This piece slides by hand along the fixed leg of a folding tripod, a level tube of 28 mm diameter, and holds the two tie arms that keep the other legs open. Taking the tube's axis and the upright 8 mm lock pin as datum, the pin enters from below; a plate for the arms sits underneath with its upper face 17 mm below the axis, and runs from 11 mm on the castor side of the pin to 43 mm on the mast side; and a hand ring, 36 mm wide inside, straddles the piece with its crown 27 mm above the axis and must land on it after 10 mm of travel. One arm alone can pull with 1.1 kN, 35 mm to the side of the axis, 24 mm below it and 47° off the tube, on dusty sites, and 3,000 pieces are needed a year.

A plain length of mild steel tube, 34 x 2.5 mm, does everything asked. Its 29 mm bore leaves 0.5 mm a side on the painted leg. Its outside lies 17 mm from the axis, so it rests on the plate below, stops the ring after exactly 10 mm and leaves the ring 1 mm a side.

Length guards against jamming. The pull is 35 mm to the side and 24 mm below, so 42 mm off the axis; with a friction of 0.3, a sleeve binds below about 2 x 0.3 x 42 = 25 mm. I make it 75 mm, which also limits the skew to 0.8° and covers the whole plate, with room for the welds.

The lock pin's 8.5 mm hole goes through the lower wall only, 14 mm from the castor end. Along the tube the arm pulls with 0.75 kN, so the wall sees under 40 MPa at the pin even without the plate's help. The tube is sawn, drilled and coated with its weldment.

CAD program (OpenSCAD, mm):

```openscad
// Yoke sleeve. It lies along z, with its castor end at z = 0 and the lock pin at z = 14; +Y is down.

$fn = 96;

YOKE_D = 34;
YOKE_WALL = 2.5;
YOKE_L = 75;
YOKE_FRONT = 14;
LOCK_HOLE = 8.5;

module sleeve() {
    linear_extrude(YOKE_L)
        difference() {
            circle(d = YOKE_D);
            circle(r = YOKE_D / 2 - YOKE_WALL);
        }
}

module lock_hole() {
    translate([0, YOKE_D / 2, YOKE_FRONT])
        rotate([90, 0, 0])
            cylinder(d = LOCK_HOLE, h = 12, center = true);
}

difference() {
    sleeve();
    lock_hole();
}
```
